At the supply end of each pole of a 160 A breaker, a conductor has to climb from the terminal to a fixed contact that faces downwards near the chamber's roof, and fault current in it should drive the moving bridge away. With y from the case's centre towards the line end and z from the panel, an M6 lug seats at y 55, z 18 mm, and the strap leaves the case through a slot 12.5 mm wide; a wall between y 36.7 and 39 keeps arc gas off the climbing part. The contact tip, 7 mm wide, hangs at y 23.5 from a face at z 28, with the bridge leading from it towards an axis at y 3.5; the roof is a lid at z 43, through which a 2.9 mm screw at y 33.4 can hold the strap, and an arc chute with its legs 16.8 mm apart reaches up to z 40 from y 21 to 35. Production takes 300,000 a year.

Behind the shielding wall the strap climbs 25 mm, follows the roof past the tip, then turns down and back over it. Its last run carries current opposite to the bridge's, so a fault pushes the contacts apart.

- **Making.** It is 3 mm electrolytic copper from a progressive die, silver plated, with inside bend radii of one thickness.
- **Section.** Most of it is 16 × 3 = 48 mm². The terminal end narrows to 12 mm to pass its slot: 160 / 36 = 4.4 A/mm².
- **Screw hole.** A 3.2 mm hole would cost copper, but ears widen the strap to 19 mm there: (19 - 3.2) × 3 = 47 mm², nearly the full section. Its edge is only 1.2 mm from the start of a bend, which would distort a punched hole, so it is drilled after bending.
- **Ears.** They also lie over the legs of the arc chute and keep it down.
- **Support.** The screw fixes the inner end, and the lug's screw clamps the outer one.

CAD program (OpenSCAD, mm):

```openscad
// Line strap.

$fn = 96;

LENGTH = 130;
END = LENGTH / 2;
SIDES = [-1, 1];
FLOOR = 3;
ROOF = 43;
BAY_BACK = 45;
TERMINAL_Y = 55;
SHELF = 15;
STRAP_SCREW = [0, 33.4];
AXIS = [3.5, (FLOOR + ROOF) / 2];
STRAP_T = 3;
STRAP_W = 16;
PAD_W = 12;
EAR_W = 19;
PAD_END = 62.5;
PAD_R = 1;
LUG_HOLE = 6.4;  // M6 lug
SCREW_HOLE = 3.2;
CHUTE_IN = 17.5;
PAD_Z = SHELF + STRAP_T / 2;
LOW_Z = FLOOR + STRAP_T / 2;
HIGH_Z = ROOF - STRAP_T / 2;
// the strap turns back over its tip, and leads the arc on into the plates; LINE_PATH turns both places half round the axis
LOOP = AXIS.x - 12.5;
RUNNER = AXIS.x - 27;
LINE_PATH = [
    2 * AXIS - [RUNNER, PAD_Z],
    2 * AXIS - [LOOP, PAD_Z],
    2 * AXIS - [LOOP, LOW_Z],
    [40.7, HIGH_Z],
    [40.7, PAD_Z],
    [PAD_END, PAD_Z]
];
EARS = [AXIS.x + CHUTE_IN, 35.7];
PAD = [BAY_BACK + 0.2, END];
eps = 0.01;

function unit(v) = v / norm(v);
function left(u) = [-u.y, u.x];

// One edge of a strip with square bends, at a distance d to the left of its middle line.
function edge(path, d, radius, steps = $fn / 4) =
    let (last = len(path) - 1)
    [
        path[0] + d * left(unit(path[1] - path[0])),
        for (i = [1 : last - 1])
            let (
                u = unit(path[i] - path[i - 1]),
                v = unit(path[i + 1] - path[i]),
                centre = path[i] + radius * (v - u),
                r = radius - d * sign(left(u) * v)
            )
            for (k = [0 : steps])
                let (a = 90 * k / steps)
                centre + r * (u * sin(a) - v * cos(a)),
        path[last] + d * left(unit(path[last] - path[last - 1]))
    ];

// The edge view of a strip, from the corners of its middle line.
module bent(path, thickness, radius) {
    a = edge(path, thickness / 2, radius + thickness / 2);
    b = edge(path, -thickness / 2, radius + thickness / 2);
    polygon(concat(a, [for (i = [len(b) - 1 : -1 : 0]) b[i]]));
}

// What is cut away beside the pad, with the rounded corner at its end.
module pad_side() {
    translate([PAD_W / 2, PAD[0]])
        square([STRAP_W - PAD_W / 2, PAD[1] - PAD[0]]);
    translate([PAD_W / 2 - PAD_R, PAD_END - PAD_R])
        difference() {
            square(PAD_R + eps);
            circle(PAD_R);
        }
}

module strap() {
    difference() {
        union() {
            rotate([90, 0, 90])
                linear_extrude(STRAP_W, center = true)
                    bent(LINE_PATH, STRAP_T, STRAP_T);
            translate([-EAR_W / 2, EARS[0], HIGH_Z - STRAP_T / 2])
                cube([EAR_W, EARS[1] - EARS[0], STRAP_T]);
        }
        translate([0, 0, PAD_Z])
            linear_extrude(2 * STRAP_T, center = true)
                for (s = SIDES)
                    scale([s, 1])
                        pad_side();
        translate([0, TERMINAL_Y, PAD_Z])
            cylinder(d = LUG_HOLE, h = 2 * STRAP_T, center = true);
    }
}

difference() {
    strap();
    translate([STRAP_SCREW.x, STRAP_SCREW.y, HIGH_Z])
        cylinder(d = SCREW_HOLE, h = 2 * STRAP_T, center = true);
}
```
